Please design the washer under the wheel hub nut of a small four-wheel vehicle. All four wheels use the same one, so we need 400 a year.

The nut is an M16 locknut, 24 mm across flats, tightened to 20 kN. At the front the washer presses on the inner ring of a 6204 bearing, 20 mm bore and about 28.6 mm outside; it must not touch the outer ring, which starts just beyond. At the rear it presses on the face of a cast-iron drum hub with a 22 mm bore, a 6 mm wide keyway and a 0.5 mm bevel. In both places the shaft's thick part ends 0.5 mm below that face, and only the M16 thread goes on. The thread leaves room for 6 mm at most under the nut. Expect damp and road dust.

At the rear the supporting face only starts at 23 mm diameter, about where the nut's own face ends. A thin washer would dish into the bore, so this is a thick ring turned from C45 bar and blackened.

- Outside diameter 28 mm: it bears on nearly the whole width of the 6204's inner ring and stays clear of the outer one.
- Bore 16.5 mm: free on the M16 thread.
- Thickness 4 mm: shear round the 23 mm edge is 20,000 / (3.14 x 23 x 4) = 69 MPa, and the full thread still fits in the nut.

On the drum the washer bears from 23 to 27.4 mm, 161 mm² without the keyway, so the pressure is 124 MPa, which cast iron carries. All edges have a 0.3 mm bevel. The ring is symmetrical and can't be fitted the wrong way round.

The model, in CadQuery:

```python
"""Hub washer."""

import cadquery as cq

CLEAR = {3: 3.4, 4: 4.5, 5: 5.5, 6: 6.6, 8: 9, 10: 10.5, 12: 12.5, 16: 16.5}
WASHER_T = 4

# a plain ring, with a lead-in on all four edges
result = (
    cq.Workplane("XY")
    .circle(28 / 2)
    .circle(CLEAR[16] / 2)
    .extrude(WASHER_T)
    .edges("%CIRCLE")
    .chamfer(0.3)
)
```
